Each leg of a walking toy rides on a crank that carries its hip round a circle of 2.5 mm radius at 75 turns a minute. Measured outward from the toy's mid-plane, a steel shaft in a gearbox that ends at 11 mm has a 2.8 mm square from there to 23.5 mm, with one corner cut off 1.3 mm from the axis to point at the hip; the body's ABS wall, from 26 to 28 mm, has an 11.8 mm hole round the shaft, and the battery tray leaves a radius of 3.9 mm as far as 23.5 mm. The ABS leg has a 6.1 mm bore from 29 to 36.3 mm and is kept on by a 2.6 × 8 screw with a 7.5 mm washer head; a child's push can put 275 N on the hip and 0.7 N m on the square, and 800,000 are needed a year.

It turns in a plastic wall and inside a plastic leg, so I mould it in acetal, which slides well on ABS and needs no bushes.

The hub starts 0.3 mm off the gearbox, and its socket ends where the shaft does. It grips the last 5 mm of the square, 0.03 mm tight on each face, and is eased before that, so it presses on without splitting. The cut corner allows one position only.

A disc of 11.4 mm turns in the wall's hole, so the wall takes the leg's load close to the leg. A 13.4 mm flange behind the wall keeps the crank from being pulled out. The disc is cored to a cup to avoid a thick lump.

The pin is about 6 mm across and ends at 36.6 mm, so the leg has 0.3 mm of play each way between the screw's washer and the disc. At 275 N it sees 275 × 4 / 21 = 52 MPa where it leaves the cup.

The model, in build123d:

```python
"""Crank."""

import math
from build123d import *

WALL = 2
DRAFT, LEAST_DRAFT = 0.7, 0.55  # ribs and posts; bores and faces that fit
LEAD_IN = 0.35  # chamfers on pins and in bores
FLANK = 28  # floor of the recesses behind the thighs
SHAFT_HALF = 23.5
SHAFT_SQUARE, SHAFT_KEY = 2.8, 1.3  # bears 50 N at one paw against the other; a corner is cut off, so that a crank fits one way only
THROW = 2.5
CRANK_PIN_D, CRANK_PIN_TOP, CRANK_D, CRANK_HUB_D = 6, 36.6, 11.4, 7
CRANK_IN, CRANK_GRIP = 11.3, 5  # the hub's face with the shaft's end on the socket's floor, and the length that is pressed
CRANK_FLANGE_T = 1.5
CRANK_FLANGE_Z = FLANK - WALL - 0.3 - CRANK_FLANGE_T
LEG_IN = 29


def post(at, d, z0, z1, draft=DRAFT):
    """A round post or core pin that is d across at z0 and widens toward z1."""
    plane = Plane((*tuple(at)[:2], z0), (1, 0, 0), (0, 0, z1 - z0))
    grow = abs(z1 - z0) * math.tan(math.radians(draft))
    return Solid.make_cone(d / 2, d / 2 + grow, abs(z1 - z0), plane) if draft else Solid.make_cylinder(d / 2, abs(z1 - z0), plane)


def pin(at, d, tip, root, draft=DRAFT):
    """A post with a lead-in at its tip."""
    solid = post(at, d, tip, root, draft)
    return solid.chamfer(LEAD_IN, None, solid.edges().sort_by_distance((*tuple(at)[:2], tip)).filter_by(GeomType.CIRCLE)[:1])


def beside(points, gap, closed=False):
    """A line of points moved gap to its right, with mitred corners."""
    line = [Vector(p) for p in points]
    normals = [(b - a).normalized().cross(Vector(0, 0, 1)) for a, b in zip(line, line[1:] + line[:closed])]
    pairs = zip(normals[-1:] + normals[:-1], normals) if closed else zip(normals[:1] + normals, normals + normals[-1:])
    return [tuple(p + (a + b) * (gap / (1 + a.dot(b))))[:2] for p, (a, b) in zip(line, pairs)]


def prism(points, z0, z1, grow=0.0, draft=DRAFT):
    """An anticlockwise outline, grown all round, that stands at z0 and widens toward z1."""
    more = abs(z1 - z0) * math.tan(math.radians(draft))
    return Solid.make_loft([Wire.make_polygon([(*p, z) for p in beside(points, gap, True)]) for z, gap in ((z0, grow), (z1, grow + more))], ruled=True)


def keyed_square():
    """The section of a shaft's left end; the cut corner points at the crank pin."""
    corner = SHAFT_SQUARE / math.sqrt(2)
    return [(SHAFT_KEY, SHAFT_KEY - corner), (SHAFT_KEY, corner - SHAFT_KEY), (0, corner), (-corner, 0), (0, -corner)]


disc, face = CRANK_FLANGE_Z + CRANK_FLANGE_T, LEG_IN - 0.3
with BuildPart() as crank:
    add(post((0, 0), CRANK_HUB_D - 0.2, CRANK_IN, disc - 1, LEAST_DRAFT))
    add(post((0, 0), CRANK_D + 2, CRANK_FLANGE_Z, disc, 0))  # flange behind the body's wall
    add(pin((0, 0), CRANK_D, face, disc, 0))
    add(post((0, 0), CRANK_D - 2.6, disc, face, 0), mode=Mode.SUBTRACT)
    add(pin((THROW, 0), CRANK_PIN_D - 0.1, CRANK_PIN_TOP, disc - 0.5, LEAST_DRAFT))
    add(post((THROW, 0), 1.9, disc + 1, CRANK_PIN_TOP + 1, LEAST_DRAFT), mode=Mode.SUBTRACT)
    add([prism(keyed_square(), SHAFT_HALF, CRANK_IN, -0.03, 0), prism(keyed_square(), SHAFT_HALF - CRANK_GRIP, CRANK_IN - 1, 0.01, LEAST_DRAFT),
         prism(keyed_square(), CRANK_IN + LEAD_IN + 0.1, CRANK_IN - 0.1, 0, 45)], mode=Mode.SUBTRACT)

result = crank.part
```
